- Side panel of a warehouse robot. It closes the left flank and carries an emergency stop and four push buttons.
- Heights are from the floor, angles from straight ahead about the robot's centre.
- Body outline: side 407 mm from the centre line at 57 mm height, bowed to 4.8 m radius, leaning in 1.2°. It runs into round ends of 531 mm radius in front and 528 mm behind, over corners of 14 mm radius. From 148 mm up the front end leans in further, by 7 mm more at 195 mm, and its corner widens to 140 mm radius there.
- The panel covers 57 to 195 mm of height. A dark strip behind its upper edge lies 3.2 mm inside the outline, from 187 mm up. It is glued to the panel, and its head is held between the robot's frame and top cover.
- Two M5 threads at 70 mm height, 182 mm ahead of and behind the centre, in lugs 3 mm inside the outline.
- Stop switch, 22 mm: at 42°, 135 mm up; its head stands 24 mm off its panel.
- Push buttons, 19 mm: a group at 136.7°, 110 mm up, 36 mm apart across and 28 mm in height. They stand 2 mm high and must not be pressed by a passing object.
- Behind the switches' places the chassis wall rises 3 mm inside the outline, to 98 mm height at the stop and 66 mm at the push buttons, and takes the push on them.
- 800 a year.

A panel 920 mm long at 800 a year doesn't pay for an injection tool, so I thermoform it from ABS, rout the edge, drill it and paint it. The wall is 3 mm, which fills the space between outline and lugs.

The panel wraps round both corners as ears, and the buttons sit there in recesses. The stop's recess is 6 mm deep, so its head stands 18 mm outside the body and is still easy to hit. The push buttons' recess is 4 mm deep and hides their 2 mm heads.

The recesses decide the forming. The sheet leaves its mould sideways, but the stop's recess faces 48° away from that direction and the other one 47°. Steep walls would lock the panel on. I slope them 54° from each recess's own axis, which leaves at least 6° of draft. Rims of 7 mm radius keep the sheet from thinning there.

Two 5.5 mm holes low on the side take the screws, and the upper edge laps the dark strip by 8 mm and is glued to it, so that it can't spring outward.

The model, in FreeCAD:

```python
"""Left cover."""

import math
import FreeCAD as App
import Part
from FreeCAD import Vector


def at(radius, degrees):
    return radius * math.cos(math.radians(degrees)), radius * math.sin(math.radians(degrees))


def lean(height, degrees):
    return height * math.tan(math.radians(degrees))


def corners(dx, dy, x=0, y=0):
    return [(x + u * dx, y + v * dy) for u in (1, -1) for v in (1, -1)]


CLEARANCE = 25
SKIRT_TOP = 57
APRON_TOP = 80
CREASE = 148
SIDE_TOP = 195
HALF_WIDTH, FRONT_R, REAR_R, SIDE_R = 407, 531, 528, 4800
CORNER_R = 14
SKIN_DRAFT = 1.2
NOSE_ROWS = [(CREASE, 0, CORNER_R), (166, 3, 42), (181, 5, 88), (SIDE_TOP, 7, 140), (275, 5, 140)]  # height, lean of the nose, front corner
WALL = 3
SEAM = 0.4
APRON_X = 460
EAR_TOP_X, EAR_FOOT_X, EAR_TOP_R, EAR_FOOT_R = 406, 444, 55, 16
SIDE_SCREW_X = 182
SIDE_SCREW_Z = 70
RECESS_SLOPE, RECESS_RIM_R = 36, 7
KEY_RECESS = (136.7, 110, 66, 58, 4, 5)  # angle, z, width, height, depth, corner
FRONT_STOP_RECESS = (42, 135, 44, 44, 6, 22)
KEY_BUTTONS = corners(18, 14)
BUTTON_D, STOP_D = 19, 22  # the switches' diameters; their holes are 0.5 mm wider
CLEAR = {3: 3.4, 4: 4.5, 5: 5.5, 6: 6.6, 8: 9, 10: 11, 12: 12.5}


def drilled(where, along, d, depth):
    """The cutter of a plain through hole."""
    along = Vector(along).normalize()
    return Part.makeCylinder(d / 2, depth + 2, where - along, along)


def rounded(points):
    """A closed wire through (point, radius) corners."""
    bends = []
    for k, (p, r) in enumerate(points):
        if not r:
            bends.append((p, None, p))
            continue
        a = (points[k - 1][0] - p).normalize()
        b = (points[(k + 1) % len(points)][0] - p).normalize()
        half = a.getAngle(b) / 2
        reach = r / math.tan(half)
        middle = p + (a + b).normalize() * (r / math.sin(half) - r)
        bends.append((p + a * reach, middle, p + b * reach))
    edges = []
    for k, (start, middle, end) in enumerate(bends):
        if middle is not None:
            edges.append(Part.Arc(start, middle, end).toShape())
        edges.append(Part.LineSegment(end, bends[(k + 1) % len(bends)][0]).toShape())
    return Part.Wire(edges)


def slab(width, height, corner, z):
    """The outline of a rounded rectangle about the Z axis."""
    x, y = width / 2, height / 2
    return rounded([(Vector(u * x, v * y, z), corner) for u, v in ((1, -1), (1, 1), (-1, 1), (-1, -1))])


def tapered(width, height, corner, rise, slope, z):
    """A rounded block that stands on z and whose sides lean out by slope degrees; the sizes are those of its foot."""
    more = lean(rise, slope)
    if width == height == 2 * corner:
        return Part.makeCone(corner, corner + more, rise, Vector(0, 0, z))
    foot = slab(width, height, corner, z)
    top = slab(width + 2 * more, height + 2 * more, corner + more, z + rise)
    return Part.makeLoft([foot, top], True, True)


def plan(z, half, front, rear, front_corner, rear_corner, inset=0.0):
    """The body's outline at a height: two round ends, two bowed sides and four rounded corners."""
    side_centre, quarters = Vector(0, half - SIDE_R, 0), {}
    for way, end, corner in ((1, front, front_corner), (-1, rear, rear_corner)):
        y = ((end - corner) ** 2 - (SIDE_R - corner) ** 2 + side_centre.y**2) / (2 * side_centre.y)
        centre, r = Vector(way * math.sqrt((end - corner) ** 2 - y * y), y, 0), corner - inset
        a, b = Vector(centre).normalize(), (centre - side_centre).normalize()
        quarters[way] = [Vector(way * (end - inset), 0, 0), centre + a * r, centre + (a + b).normalize() * r, centre + b * r]
    left = [*quarters[1], Vector(0, half - inset, 0), *quarters[-1][::-1]]
    ring = [Vector(p.x, p.y, z) for p in left[1:]] + [Vector(p.x, -p.y, z) for p in left[-2::-1]]
    return Part.Wire([Part.Arc(ring[k], ring[k + 1], ring[(k + 2) % 16]).toShape() for k in range(0, 16, 2)])


def skin_row(z):
    """Half width, front and rear radius and front corner of the silver skin."""
    rows = [(0, 0, CORNER_R), *NOSE_ROWS]
    a, b = next((a, b) for a, b in zip(rows, rows[1:]) if z <= b[0])
    nose, corner = (u + (v - u) * (z - a[0]) / (b[0] - a[0]) for u, v in zip(a[1:], b[1:]))
    draft = lean(z - SKIRT_TOP, SKIN_DRAFT)
    return HALF_WIDTH - draft, FRONT_R - draft - nose, REAR_R - draft, corner


def skin(inset):
    """All that lies further inside the silver skin than inset."""
    heights = [CLEARANCE] + [row[0] for row in NOSE_ROWS]
    return Part.makeLoft([plan(z, *skin_row(z), CORNER_R, inset) for z in heights], True, True)


def on_end(degrees, z):
    """A placement that touches an end of the skin: x runs round the body, y up, z outward."""
    def radius(h):
        return skin_row(h)[1 if abs(degrees) < 90 else 2]

    out = Vector(*at(1, degrees), radius(z - 0.5) - radius(z + 0.5)).normalize()
    x_dir = Vector(*at(1, degrees + 90), 0)
    return App.Placement(Vector(*at(radius(z), degrees), z), App.Rotation(x_dir, out.cross(x_dir), out, "ZXY"))


def on_side(x, z):
    """A point on the bowed side and the direction outward."""
    sin, cos = x / SIDE_R, math.sqrt(1 - (x / SIDE_R) ** 2)
    y = skin_row(z)[0] - SIDE_R + SIDE_R * cos
    return Vector(x, y, z), Vector(sin, cos, lean(1, SKIN_DRAFT))


def recess_floor(recess):
    angle, z, width, height, depth, corner = recess
    return on_end(angle, z) * App.Placement(Vector(0, 0, -depth), App.Rotation())


def recess_punch(recess, under):
    """What a recess takes out of the skin, at a depth under the cover's face."""
    angle, z, width, height, depth, corner = recess
    rise = depth + under + 3
    more = lean(under, RECESS_SLOPE / 2)
    small = [size + 2 * more for size in (width, height)]
    corner = small[0] / 2 if width == 2 * corner else corner + more
    punch = tapered(*small, corner, rise, 90 - RECESS_SLOPE, -under)
    return punch.transformed(recess_floor(recess).toMatrix())


RECESSES = [(FRONT_STOP_RECESS, [(0, 0)], STOP_D), (KEY_RECESS, KEY_BUTTONS, BUTTON_D)]
SIDE_SCREWS = [on_side(x, SIDE_SCREW_Z) for x in (SIDE_SCREW_X, -SIDE_SCREW_X)]


def side_outline(y):
    nose = [(APRON_X, SKIRT_TOP + SEAM, 0), (APRON_X, APRON_TOP, 0), (EAR_FOOT_X, APRON_TOP, EAR_FOOT_R), (EAR_TOP_X, SIDE_TOP, EAR_TOP_R)]
    points = nose + [(-x, z, r) for x, z, r in nose[::-1]]
    return Part.Face(rounded([(Vector(x, y, z), r) for x, z, r in points]))


def side_form(inset):
    """A side of the skin with its recesses."""
    form = skin(inset)
    for recess, spots, d in RECESSES:
        punch = recess_punch(recess, inset)
        to_floor = recess_floor(recess).inverse()
        form = form.cut(punch)
        # the rim: its ends lie on the punch, above the floor of the recess
        rim = [
            e for e in form.Edges
            if all(to_floor.multVec(v.Point).z > 0.1 - inset and punch.isInside(v.Point, 0.01, True) for v in e.Vertexes)
        ]
        form = form.makeFillet(RECESS_RIM_R - inset, rim)
    return form


def side_holes():
    holes = [drilled(point, -out, CLEAR[5], WALL) for point, out in SIDE_SCREWS]
    for recess, spots, d in RECESSES:
        floor = recess_floor(recess)
        inward = floor.Rotation.multVec(Vector(0, 0, -1))
        holes += [drilled(floor.multVec(Vector(x, y, 0)), inward, d + 0.5, WALL) for x, y in spots]
    return holes


cover = side_outline(200).extrude(Vector(0, 250, 0))
cover = cover.common(side_form(0))
cover = cover.cut(side_form(WALL))
for hole in side_holes():
    cover = cover.cut(hole)

result = cover
Part.show(result)
```
